Six motor cables in a swivelling drive unit must be gripped next to their glands, so that only the length beyond twists. This part spans the 148 mm between two gear cases and carries the clamps. From the box's centre, clamps stand at (27, 20), (27, −8.5) and (27, −37) mm and at the same points turned by half a turn, each on a 7.1 mm press-in standoff. Motor bodies begin 40.5 mm to either side. Each gear case has a seat in its underside, 5 mm deep, 54 mm wide with 11 mm end radii and reaching 11 mm in, with M4 threads at (±14, ±79). A cover closes the box flush below, so screw heads must stay inside the seats. Allow for a 100 N tug on a cable; 400 a year.

A flat plate does this job. It is laser cut from 2 mm S355. With the M4 button heads of 2.2 mm below it, it takes 4.2 of the 5 mm in the seats, so the cover closes freely.

The outline is two shapes in one. A strip 53.4 mm wide and 169.4 mm long ends in the seats with 0.3 mm of play, and its ends follow the seats' radii. A deck of 76 × 104 mm in the middle widens it to carry the clamps, and stays 2.5 mm from the motors.

A 100 N tug at mid-span gives 100 × 158 / 4 = 3,950 N mm. The clamp holes next to mid-span leave 68.9 × 2 mm, on which that is about 86 MPa, well inside what S355 bears. The six 7.1 mm holes are cut to size for the pressed standoffs. The four screw holes are 4.8 mm, so the plate can settle on its threads.

The model, in CadQuery:

```python
"""Cable bridge."""

import cadquery as cq

LASER_PLAY = 0.3  # added to the screw holes, and taken off the outline all round in the seats
M4_CLEAR = 4.5  # ISO 4762, its clearance hole


def corners(x, y):
    return [(x, y), (-x, y), (-x, -y), (x, -y)]


BOX_W = 248
SIDE_T = 16
SIDE_Y = BOX_W / 2 - SIDE_T
SHEET_HOLE_D = M4_CLEAR + LASER_PLAY
CASE_T = 34
CASE_Y = SIDE_Y - CASE_T
# cable diameter, its gland behind the motor's face
POWER = (10, 66)
BRAKE = (5, 92)
FEEDBACK = (6, 121)
LEADS = (POWER, BRAKE, FEEDBACK)
BRIDGE_T = 2  # the cable bridge is let into the underside of both gear cases
BRIDGE_SEAT_R = 11
BRIDGE_SEAT_RUN = 32
BRIDGE_DECK = (76, 104)
BRIDGE_CORNER_R = 6
BRIDGE_SCREW_X = 14
BRIDGE_SCREW_INSET = 5
BRIDGE_SCREWS = corners(BRIDGE_SCREW_X, CASE_Y + BRIDGE_SCREW_INSET)
STANDOFF_D = 7.1
CLAMP_X = 27  # a rubber-lined clamp grips each motor cable next to its gland, so that all the rest of it is free to twist
CLAMP_WALL = 2
CLAMP_TAB_R = 5


def cable_rise(d):
    """The height of a cable's middle over the face on which its clamp stands."""
    return d / 2 + CLAMP_WALL


def clamp_reach(d):
    """From a cable's middle to its clamp's screw."""
    return cable_rise(d) + CLAMP_TAB_R


CLAMP_SCREWS = [(s * CLAMP_X, s * (CASE_Y - gland + clamp_reach(d))) for s in (1, -1) for d, gland in LEADS]

foot_r = BRIDGE_SEAT_R - LASER_PLAY
foot = (
    cq.Workplane("XY")
    .rect(BRIDGE_SEAT_RUN + 2 * foot_r, 2 * (CASE_Y + foot_r))
    .extrude(BRIDGE_T)
    .edges("|Z")
    .fillet(foot_r)
)
deck = cq.Workplane("XY").rect(*BRIDGE_DECK).extrude(BRIDGE_T).edges("|Z").fillet(BRIDGE_CORNER_R)
screw_holes = cq.Workplane("XY").pushPoints(BRIDGE_SCREWS).circle(SHEET_HOLE_D / 2).extrude(BRIDGE_T)
standoff_holes = cq.Workplane("XY").pushPoints(CLAMP_SCREWS).circle(STANDOFF_D / 2).extrude(BRIDGE_T)
bridge = foot.union(deck).cut(screw_holes).cut(standoff_holes)

result = bridge
```
